Please design the piece that connects a front castor to the frame of a walking trainer.

The frame member above is a 40 mm square steel tube with a 2.5 mm wall. Its underside is 155 mm above the floor, its top 195 mm. It can be bored through from top to bottom up to 26 mm. The castor is a catalogue type: 100 mm from the floor to the top of its swivel head, with an M12 stem that stands 25 mm above that. The head is 44 mm across and must bear squarely. The wheel trails the swivel axis by 25 mm.

The castor carries up to 1,180 N. A threshold can push it sideways at the floor with 300 N. Technicians must be able to change castors. We use two per trainer, 300 a year.

The gap to bridge runs from the castor's head at 100 mm to the top of the tube at 195 mm, so the boss is a plain 95 mm length of 25 mm round bar. It goes right through the tube and is welded at both walls, which hold it 40 mm apart.

The worst section is where it leaves the tube, 155 mm above the floor. There the side push gives 300 × 155 = 46.5 N m and the wheel's trail 1,180 × 25 = 29.5 N m. Together, over 1,534 mm³, that is 50 MPa. Mild steel S235 does, and it welds easily.

The lower end is faced square for the castor's head and tapped M12, 28 mm deep, so the 25 mm stem cannot bottom before the head seats. The thread is blind, and the castor unscrews for a change. Both ends have a 0.5 mm chamfer; the upper one leads the boss into the bored tube. Facing, drilling and tapping are all lathe work on bar.

CAD program (CadQuery, mm):

```python
"""Castor boss, drawn upside down: z = 0 is its upper end, level with the tube's top, and the castor screws in at z = 95."""

import math
import cadquery as cq

PITCH = 1.75  # ISO 261 coarse
EDGE = 0.5  # lead-in chamfer of bores and shaft ends


def tan(degrees):
    return math.tan(math.radians(degrees))


LEG = 40
LEG_Z = 175
LEG_TOP = LEG_Z + LEG / 2
CASTOR_BOSS_D = 25

STEM_CASTOR_H = 100  # height from the floor to the head's top
STEM_CASTOR_STEML = 25  # stem length above the head


def stem_hole(z, d=12):
    """Takes a castor's M12 stem."""
    depth = STEM_CASTOR_STEML + 3
    # The drill's diameter and its depth at full diameter.
    core = round(d - PITCH + 0.01, 1)
    deep = depth + 3 * PITCH
    return (
        cq.Workplane("XZ")
        .polyline([
            (0, z),
            (d / 2, z),
            (d / 2, z - depth),
            (core / 2, z - depth),
            (core / 2, z - deep),
            (0, z - deep - core / 2 / tan(59)),
        ])
        .close()
        .revolve(360, (0, 0), (0, 1))
    )


def castor_boss_length():
    return LEG_TOP - STEM_CASTOR_H


def make_castor_boss():
    return (
        cq.Workplane("XY")
        .circle(CASTOR_BOSS_D / 2)
        .extrude(castor_boss_length())
        .faces("<Z or >Z")
        .edges()
        .chamfer(EDGE)
        .cut(stem_hole(castor_boss_length()))
    )


result = make_castor_boss()
```
